- Job: the hard-wearing front of a plastic radio remote that is worked with dirty gloves.
- Datum: middle of the front; x right, y up.
- Case front: 202 wide from y = -57 to 10, then narrowing to 52 wide at y = 62. The case is recessed to suit this part.
- Threaded controls pass through: sticks 22 mm at (±63, 0), stop 16 at (0, -28), buttons 12 at (±57, -39) and (±83, -39), dials 10 at (±32, -39). Their flanges or nuts press on the front.
- Display: 44 x 25, centred at (0, 12).
- The controls clamp 3 mm at most, of which the case needs 2.
- Glue, dust, cleaning with solvent; 120 a year.

Solvent and grit would soon spoil bare plastic, so the front is a laser-cut sheet of aluminium 5052-H32.

The controls leave 1 mm for it. That is enough, because the case carries it from behind everywhere.

Nine threaded controls already press on it, so it needs no screws or glue of its own. Its holes are 0.3 mm over each thread, which the flanges and nuts cover. The display's window is cut at 44 x 25 mm.

It is 194 mm wide and 109 high and follows the case's outline 3 to 6 mm inside. That leaves a plastic rim all round, so no metal edge meets the hand. Outer corners are rounded by 3 and 4 mm, and the shoulders run in a large curve toward the display.

CAD program (build123d, mm):

```python
"""Remote face."""

from build123d import *

SIDES = (-1, 1)  # left, right
STOP_D = 16
FACE = [(97, -53, 3), (97, 8, 4), (70, 40, 80), (23, 50, 1), (23, 56, 1)]
FACE_T = 1
STICK_X = 63
STICK_D = 22
DISPLAY, DISPLAY_Y = (44, 25), 12
MUSHROOM_Y, BUTTON_Y, GREEN_X, RED_X, DIAL_X = -28, -39, 83, 57, 32


def facing(point, way, across=None):
    """The place whose z points that way."""
    return Location(Plane(point, across or ((1, 0, 0) if abs(way[0]) < 0.9 else (0, 0, 1)), way))


Z = Vector(0, 0, 1)
CUT = Mode.SUBTRACT


def outline(points, plane=Plane.XY):
    """A face through these corners; a third number rounds that corner."""
    turn = sum(a[0] * b[1] - b[0] * a[1] for a, b in zip(points, [*points[1:], points[0]]))
    with BuildSketch(plane) as sketch:
        Polygon(*[p[:2] for p in (points if turn > 0 else points[::-1])], align=None)
        for p in points:
            if len(p) > 2:
                fillet(sketch.vertices().sort_by_distance((p[0], p[1], 0))[0], p[2])
    return sketch.sketch


def both_sides(half):
    """An outline that is symmetric about its second axis, from its right half."""
    return [*half, *[(-p[0], *p[1:]) for p in half[::-1]]]


def rod(d, z0, z1, mode=Mode.ADD):
    with Locations((0, 0, (z0 + z1) / 2)):
        Cylinder(d / 2, abs(z1 - z0), mode=mode)


def holes(d, depth, points, way):
    """Holes that enter at these points, against the way that the face looks."""
    with Locations(*[facing(p, tuple(way)) for p in points]):
        rod(d, -depth, 0, CUT)


PANEL_HOLES = [*[(s * STICK_X, 0, STICK_D) for s in SIDES], (0, MUSHROOM_Y, STOP_D),
               *[(s * x, BUTTON_Y, 12) for s in SIDES for x in (GREEN_X, RED_X)],
               *[(s * DIAL_X, BUTTON_Y, 10) for s in SIDES]]


def panel_openings(depth, spare):
    for x, y, d in PANEL_HOLES:
        holes(d + spare, depth, [(x, y, 0)], Z)
    extrude(outline(both_sides([(DISPLAY[0] / 2, DISPLAY_Y + s * DISPLAY[1] / 2, 1) for s in SIDES])), depth, -Z, mode=CUT)


with BuildPart() as face:
    extrude(outline(both_sides(FACE)), FACE_T, -Z)
    panel_openings(FACE_T, 0.3)

result = face.part
```
